At the back of a sealed servo motor, one piece must hold the rear bearing and carry both the encoder and the power connector; 12,000 a year. Measured rearwards from the frame's end face (82 mm bore, M4 threads on a 95 mm circle at 60° and every 90° on), a live connection ring of the 400 V class, 75 mm outside and 47 mm inside, its wire holes between 25.3 and 36.3 mm from the axis, lies with its wire ends between 10 and 12.6 mm, a 35 × 11 mm bearing starts at 9.5 mm with a 1.7 mm wave washer behind it, and the encoder sits at 26 mm on a 28 mm spigot, with M3 screws at ±29 mm sideways and at (±37.3, ±31.6) mm. The connector housing stands 48 mm above the axis on M3 screws 10.3 mm to one side and 41 mm to the other, at 3.7 and 22.3 mm; three power leads pass up into it through a 10.2 mm insulating bush with a 13 mm flange, an M4 earth screw sits beneath it, keys for the mounting screws need the frame's corner flutes to run on by 10 mm, and the bearing brings 86 N across and 60 N along. The stator core ends 3 mm inside the frame, and its end insulators, 77.7 mm across at their 1 mm high feet on the core, reach back to the ring. An O-ring of 1.5 mm cord round the bracket's spigot seals the joint with the frame; the encoder's O-ring presses on the rear face between 73.8 and 77.8 mm across.

So many faces on one piece call for a die casting in A380, with a slide for the connector side. Lathe and mill finish the seats, the faces and the threads.

A spigot of 81.96 mm centres the bracket in the frame. The bearing hub has a 4 mm wall and is 43 mm across, so it stands inside the connection ring with about 1.8 mm to spare. Round the ring the wall is relieved to 79.8 mm, which leaves 2.4 mm of air at its edge. The ring's wire holes begin 1.2 mm in from that edge and 1.8 mm in from the inner one, so they keep 3.6 mm from the casting; with pads up to 0.5 mm wide round them, the 3 mm usual at 400 V is still there.

The pad for the connector housing is 57.5 mm wide and as long as the bracket. It holds the lead hole, the earth thread and two cast wells.

The corner flutes run on for 10.5 mm and stop at a wall. Behind it three corners are cut off, the pad fills the fourth, and cast holes thin the thick places. Notches 6.5 mm deep take the heads of the screws into the frame.

CAD program (FreeCAD, mm):

```python
"""Rear bracket.

z = 0 is the frame's end face and z runs forward, toward the shaft's tip, so what lies to the rear has negative z.
y is up; seen from the shaft's tip, x runs to the right, and angles count from x toward y.
A name that ends in _AT is a station measured from the motor's front flange face, 171.5 in front of the frame's end face.
"""

import math

import FreeCAD as App
import Part
from FreeCAD import Vector

FLANGE = 90
FLANGE_T = 7.5
REAR_AT = -171.5
ENCODER_AT = -197.5
STOCK = 0.5  # on machined faces
DRAFT, CORE_DRAFT, POCKET_DRAFT = 1, 2, 5
EDGE = 0.4  # lead-in of bores and spigots
SPIGOT_PLAY = 0.04
CORE_PIN, CORE_PCD = 5, 94  # they core the thick corners
THREADS = {2.5: (0.45, 2.9), 3: (0.5, 3.4), 4: (0.7, 4.5)}
RUN_OUT = 3  # pitches drilled past the thread
POINT = 140  # of the drills
GROOVE_W = 2
GROOVE_H = 1.15
BORE = 82
FLUTE_WALL = 27.5
FLUTE_FILLET = 5
TIE_PCD = 95
FRONT_TIE_ANGLE = 30
REAR_TIE_ANGLE = 60
TIE_NOTCH_R = 4.8
SPIGOT_H, SPIGOT_BORE = 2.5, 78.6
REAR_BEARING, REAR_BEARING_AT = (15, 35, 11, 21.4, 0.6), -181
WAVE_H = 1.7
BOSS_D = 7  # round an M3 thread
REAR_L = REAR_AT - ENCODER_AT
REAR_FLAT = 28.5  # half the width of a side, between the cut corners
REAR_FLUTE_L, REAR_FLUTE_R, REAR_NOTCH_L = 10.5, 46, 6.5
REAR_WALL, REAR_HUB_D, REAR_HUB_AT, REAR_PILOT = 4, 43, -180, 28
REAR_RIB_T, REAR_RIB_H = 2.5, 2
RELIEF_D, RELIEF_FROM, RELIEF_TO = 79.8, -7.5, -15  # it keeps the wall clear of the connection ring's live pads
REAR_CORE_PLACES, REAR_CORE_DEPTH = ((92, 31.5), (92, 47.5), (91, 120), (87.5, 136.5)), 14  # circle, angle
SMALL_CORES = ((35.7, 43), (39.8, 36.6), (40.5, 15), (-40.5, 15), (-40.5, -15), (40.5, -15), (-15, -40.5), (15, -40.5), (-16.5, 40))
PAD_FROM, PAD_TO, PAD_TOP, PAD_ROOF = -13.5, 44, 48, 38
HOOD_SCREWS = [(x, z) for x in (-10.3, 41) for z in (-3.7, -22.3)]  # on the pad: across, along
HOOD_TAP = 5.6
LEAD_HOLE, LEAD_HOLE_D, LEAD_HOLE_DEPTH = (10.6, -15.3), 11.7, 15
WELLS, WELL_DEPTH = (((6, -13), (24, 19)), ((32, -6.3), (9, 5.6))), 5.5  # place, size
EARTH_HOLE, EARTH_TAP, EARTH_PIN = (30.5, -14), 7.5, 3.2
COVER_SCREW = (37.3, 31.6)
COVER_TAP = 6.5
BASE_SCREW_X = 29
RING_OD = 75
X, Z = Vector(1, 0, 0), Vector(0, 0, 1)


def slope(degrees):
    return math.tan(math.radians(degrees))


def polar(radius, degrees):
    return radius * math.cos(math.radians(degrees)), radius * math.sin(math.radians(degrees))


def circle_of(pcd, count, first):
    return [polar(pcd / 2, first + 360 / count * k) for k in range(count)]


def corners_of(width, height):
    return [(x * width / 2, y * height / 2) for x, y in ((1, 1), (-1, 1), (-1, -1), (1, -1))]


REAR_CORES = [p for circle, angle in REAR_CORE_PLACES for p in circle_of(circle, 2, angle)]
REAR_TIES = circle_of(TIE_PCD, 4, REAR_TIE_ANGLE)
COVER_SCREWS = corners_of(2 * COVER_SCREW[0], 2 * COVER_SCREW[1])
BASE_SCREWS = [(BASE_SCREW_X, 0), (-BASE_SCREW_X, 0)]


def placed(shape, placement):
    return shape.transformed(placement.toMatrix())


def rounded_wire(points, radii):
    """A closed wire; radii: {index of a corner: its radius}."""
    starts, ends, arcs = [], [], []
    for k, point in enumerate(points):
        radius = radii.get(k, 0)
        if not radius:
            starts.append(point)
            ends.append(point)
            arcs.append(None)
            continue
        back = (points[k - 1] - point).normalize()
        ahead = (points[(k + 1) % len(points)] - point).normalize()
        half = back.getAngle(ahead) / 2
        starts.append(point + back * (radius / math.tan(half)))
        ends.append(point + ahead * (radius / math.tan(half)))
        middle = point + (back + ahead).normalize() * (radius / math.sin(half) - radius)
        arcs.append(Part.Arc(starts[k], middle, ends[k]).toShape())
    edges = []
    for k, arc in enumerate(arcs):
        edges.append(Part.LineSegment(ends[k - 1], starts[k]).toShape())
        if arc:
            edges.append(arc)
    return Part.Wire(edges)


def half_section(points, radii=None):
    """The section (radius, z) of something round; radii: {index of a corner: its radius}."""
    return Part.Face(rounded_wire([Vector(r, 0, z) for r, z in points], radii or {}))


def revolved(section):
    return section.revolve(Vector(0, 0, 0), Z, 360)


def inset(points, distance):
    """A counterclockwise polygon, moved inward on every side."""
    moved = []
    for k, (x, y) in enumerate(points):
        before, after = points[k - 1], points[(k + 1) % len(points)]
        u = Vector(before[1] - y, x - before[0], 0).normalize()
        v = Vector(y - after[1], after[0] - x, 0).normalize()
        step = (u + v) * (distance / (1 + u.dot(v)))
        moved.append((x + step.x, y + step.y))
    return moved


def drafted(points, z, height, draft):
    """A prism on a counterclockwise polygon at z that gets narrower toward z + height."""
    base = [Vector(x, y, z) for x, y in points]
    end = [Vector(x, y, z + height) for x, y in inset(points, abs(height) * slope(draft))]
    loops = [base, end] + [[base[k - 1], base[k], end[k], end[k - 1]] for k in range(len(base))]
    return Part.makeSolid(Part.makeShell([Part.Face(Part.makePolygon(loop + loop[:1])) for loop in loops]))


def tapped(size, depth):
    """A blind tapped hole that goes down from z = 0."""
    core, bottom = (size - THREADS[size][0]) / 2, depth + RUN_OUT * THREADS[size][0]
    return revolved(half_section([(0, 1), (size / 2, 1), (size / 2, -depth), (core, -depth), (core, -bottom), (0, -bottom - core / slope(POINT / 2))]))


def core_pin(mouth, depth):
    """A cast hole that goes down from z = 0."""
    return Part.makeCone(mouth / 2, mouth / 2 - depth * slope(CORE_DRAFT + 1), depth, Vector(0, 0, 0), Vector(0, 0, -1))


def ring_groove(inner, z, into):
    """The section of an O-ring's groove in a face at z; into: the way that it is sunk."""
    return half_section([(inner / 2, z), (inner / 2 + GROOVE_W, z), (inner / 2 + GROOVE_W, z + into * GROOVE_H), (inner / 2, z + into * GROOVE_H)])


def flute_wire(wall, radius, blend, z):
    """The outline of the corner flute between +x and +y."""
    cx = wall + blend
    cy = math.sqrt((radius + blend) ** 2 - cx ** 2)
    px, py = polar(blend, math.degrees(math.atan2(cy, cx)) / 2)
    share = radius / (radius + blend)
    blend_points = [(wall, cy), (cx - px, cy - py), (cx * share, cy * share)]
    first = [Vector(x, y, z) for x, y in blend_points]
    last = [Vector(y, x, z) for x, y in reversed(blend_points)]
    far = [Vector(FLANGE, wall, z), Vector(FLANGE, FLANGE, z), Vector(wall, FLANGE, z)]
    arcs = [Part.Arc(*first), Part.Arc(first[2], Vector(*polar(radius, 45), z), last[0]), Part.Arc(*last)]
    return Part.Wire([arc.toShape() for arc in arcs] + Part.makePolygon([last[2]] + far + [first[0]]).Edges)


def flutes(wall, radius, blend):
    """The four corner flutes, through which a key reaches the mounting screws."""
    height = REAR_FLUTE_L + STOCK
    grow = height * slope(CORE_DRAFT)
    one = Part.makeLoft([flute_wire(wall, radius, blend, -REAR_FLUTE_L), flute_wire(wall - grow, radius - grow, blend + grow, STOCK)], True, True)
    # the pad's roof closes the first one
    roof = [Vector(0, PAD_ROOF, -REAR_FLUTE_L), Vector(0, PAD_ROOF + grow, STOCK), Vector(0, 2 * FLANGE, STOCK), Vector(0, 2 * FLANGE, -REAR_FLUTE_L)]
    pad = Part.Face(Part.makePolygon(roof + roof[:1])).extrude(Vector(2 * FLANGE, 0, 0))
    return [one.cut(pad)] + [one.rotated(Vector(0, 0, 0), Z, 90 * k) for k in (1, 2, 3)]


def notch(radius, depth, draft):
    """A round-ended notch for a screw head, open toward +x, that goes down from z = 0 and gets wider."""
    wires = []
    for r, z in ((radius, 0), (radius + depth * slope(draft), -depth)):
        left, right = Vector(0, r, z), Vector(0, -r, z)
        sides = Part.makePolygon([right, Vector(4 * radius, -r, z), Vector(4 * radius, r, z), left])
        wires.append(Part.Wire([Part.Arc(left, Vector(-r, 0, z), right).toShape()] + sides.Edges))
    return Part.makeLoft(wires, True, True)


def to_side(point):
    return round(math.degrees(math.atan2(point[1], point[0])) / 90) * 90


def spigot_cut(face, way):
    """What the lathe takes off a bracket round the spigot that enters the frame; way: the way that the spigot points."""
    r, tip = (BORE - SPIGOT_PLAY) / 2, face + way * SPIGOT_H
    return half_section([(FLANGE, face), (r, face), (r, tip - way * EDGE), (r - EDGE, tip), (SPIGOT_BORE / 2 - 1, tip), (SPIGOT_BORE / 2 - 1, tip + way), (FLANGE, tip + way)])


REAR_SEAT_END = REAR_BEARING_AT - REAR_BEARING[2] - WAVE_H - REAR_AT


def on_pad(across, along, above=0):
    return App.Placement(Vector(across, PAD_TOP + above, along), App.Rotation(X, -90))


def from_rear(x, y, z):
    return App.Placement(Vector(x, y, z), App.Rotation(X, 180))


def pad_cores():
    """The wells in the pad, the earth screw's hole and the way for the leads, as a slide forms them."""
    cores = []
    depth = WELL_DEPTH + 2 * STOCK
    shrink = depth * slope(POCKET_DRAFT)
    for centre, (width, height) in WELLS:
        mouth = rounded_wire([Vector(x, y, 0) for x, y in corners_of(width, height)], dict.fromkeys(range(4), 2))
        bottom = rounded_wire([Vector(x, y, -depth) for x, y in corners_of(width - 2 * shrink, height - 2 * shrink)], dict.fromkeys(range(4), 2 - shrink))
        cores.append(placed(Part.makeLoft([mouth, bottom], True, True), on_pad(*centre, 2 * STOCK)))
    cores.append(placed(core_pin(EARTH_PIN, EARTH_TAP + 2 * STOCK), on_pad(*EARTH_HOLE, 2 * STOCK)))
    cores.append(placed(core_pin(LEAD_HOLE_D, LEAD_HOLE_DEPTH + 2), on_pad(*LEAD_HOLE, 2 * STOCK)))
    return cores


def rear_bracket_casting():
    floor, hub_end, rim, hub = REAR_WALL - REAR_L, REAR_HUB_AT - REAR_AT, SPIGOT_BORE / 2, REAR_HUB_D / 2
    tip, seat, pilot = SPIGOT_H + STOCK, REAR_BEARING[1] / 2 - STOCK, REAR_PILOT / 2 - STOCK
    half, flat, pad_top = FLANGE / 2, REAR_FLAT, PAD_TOP + STOCK
    outline = [(half, -flat), (half, flat), (PAD_TO, half + flat - PAD_TO), (PAD_TO, pad_top), (PAD_FROM, pad_top), (PAD_FROM, half),
               (-flat, half), (-half, flat), (-half, -flat), (-flat, -half), (flat, -half)]
    height = REAR_FLUTE_L + STOCK
    front = drafted(outline, -REAR_FLUTE_L, height, DRAFT)
    # the draft runs round the inner corner beside the pad as a cone
    corner = Part.makeBox(2, 2, height, Vector(PAD_FROM, half - 2, -REAR_FLUTE_L))
    cone = Part.makeCone(0, 2 * height * slope(DRAFT), 2 * height, Vector(PAD_FROM, half, -REAR_FLUTE_L))
    front = front.cut(corner).fuse(corner.cut(cone)).removeSplitter()
    rear = drafted(outline, -REAR_FLUTE_L, REAR_FLUTE_L - REAR_L - STOCK, DRAFT)
    casting = front.fuse(rear).removeSplitter()
    casting = casting.cut(flutes(FLUTE_WALL + 0.7, REAR_FLUTE_R + 0.4, FLUTE_FILLET))
    notch_r, notch_l, notch_z = TIE_NOTCH_R - 0.3, REAR_NOTCH_L + STOCK, REAR_NOTCH_L - REAR_L
    notches = [placed(notch(notch_r, notch_l, CORE_DRAFT + 1), App.Placement(Vector(*p, notch_z), App.Rotation(Z, to_side(p)))) for p in REAR_TIES if min(p) < 0]
    notches.append(Part.makeCone(notch_r, notch_r + notch_l * slope(CORE_DRAFT + 1), notch_l, Vector(*REAR_TIES[0], notch_z), Vector(0, 0, -1)))  # under the pad
    casting = casting.cut(notches)
    # spigot, room for the coil ends, bearing hub and ribs
    casting = casting.fuse(revolved(half_section([(0, 0), (BORE / 2 + STOCK + 0.1, 0), (BORE / 2 + STOCK, tip), (0, tip)])))
    casting = casting.cut(revolved(half_section([(0, tip), (rim, tip), (rim - 0.9, floor), (hub + 0.6, floor), (hub, hub_end + STOCK), (seat, hub_end + STOCK), (seat - 0.5, REAR_SEAT_END + STOCK),
                                                 (pilot, REAR_SEAT_END + STOCK), (pilot - 0.3, -REAR_L - STOCK), (0, -REAR_L - STOCK)], {2: 1, 3: 1})))
    rib = drafted([(x + (hub + rim) / 2, y) for x, y in corners_of(rim - hub + 2, REAR_RIB_T)], floor, REAR_RIB_H, POCKET_DRAFT)
    boss = drafted(corners_of(rim - hub + 4, BOSS_D), floor, REAR_RIB_H, POCKET_DRAFT)
    ribs = [rib.rotated(Vector(0, 0, 0), Z, 45 + 90 * k) for k in range(4)]
    casting = casting.fuse(ribs + [boss.translated(Vector(x, y, 0)) for x, y in BASE_SCREWS]).removeSplitter()
    # cored corners and screw holes
    cores = [placed(core_pin(CORE_PIN + 0.5, REAR_CORE_DEPTH), from_rear(x, y, -REAR_L - STOCK)) for x, y in REAR_CORES]
    cores += [placed(core_pin(CORE_PIN - 0.5, REAR_CORE_DEPTH), from_rear(x, y, -REAR_L - STOCK)) for x, y in SMALL_CORES]
    cores += [core_pin(CORE_PIN, FLANGE_T + STOCK).translated(Vector(x, y, STOCK)) for x, y in circle_of(CORE_PCD, 4, FRONT_TIE_ANGLE + 1)]
    casting = casting.cut(cores)
    casting = casting.cut(pad_cores())
    casting = casting.cut([core_pin(THREADS[4][1] - STOCK, REAR_FLUTE_L + STOCK).translated(Vector(x, y, STOCK)) for x, y in REAR_TIES])
    casting = casting.cut([placed(core_pin(THREADS[4][1] - STOCK, REAR_L - REAR_NOTCH_L - REAR_FLUTE_L), from_rear(x, y, REAR_NOTCH_L - REAR_L)) for x, y in REAR_TIES])
    return casting


def through_hole(x, y, radius):
    return Part.makeCylinder(radius, REAR_L + SPIGOT_H + 4, Vector(x, y, -REAR_L - 2))


seat, hub_end, pilot = REAR_BEARING[1] / 2, REAR_HUB_AT - REAR_AT, REAR_PILOT / 2
bracket = rear_bracket_casting()
bracket = bracket.cut(revolved(spigot_cut(0, 1)))
bracket = bracket.cut(revolved(half_section([(0, 0), (REAR_HUB_D / 2 + 1, 0), (REAR_HUB_D / 2 + 1, hub_end), (seat + EDGE, hub_end), (seat, hub_end - EDGE), (seat, REAR_SEAT_END), (pilot, REAR_SEAT_END),
                                             (pilot, -REAR_L), (FLANGE, -REAR_L), (FLANGE, -REAR_L - 1), (0, -REAR_L - 1)])))
bracket = bracket.cut(revolved(ring_groove(BORE - SPIGOT_PLAY, 0, -1)))
bracket = bracket.cut(revolved(half_section([(RING_OD / 2, RELIEF_FROM), (RELIEF_D / 2, RELIEF_FROM), (RELIEF_D / 2, RELIEF_TO), (RING_OD / 2, RELIEF_TO)])))
bracket = bracket.cut(Part.makeBox(2 * FLANGE, 2, 2 * FLANGE, Vector(-FLANGE, PAD_TOP, -FLANGE)))
bracket = bracket.cut([through_hole(x, y, THREADS[4][1] / 2) for x, y in REAR_TIES])
bracket = bracket.cut([through_hole(x, y, 3 / 2) for x, y in BASE_SCREWS])  # M3
bracket = bracket.cut([placed(tapped(3, COVER_TAP), from_rear(x, y, -REAR_L)) for x, y in COVER_SCREWS])
bracket = bracket.cut([placed(tapped(3, HOOD_TAP), on_pad(*p)) for p in HOOD_SCREWS])
bracket = bracket.cut(placed(tapped(4, EARTH_TAP), on_pad(*EARTH_HOLE)))

result = bracket.removeSplitter()
Part.show(result)
```
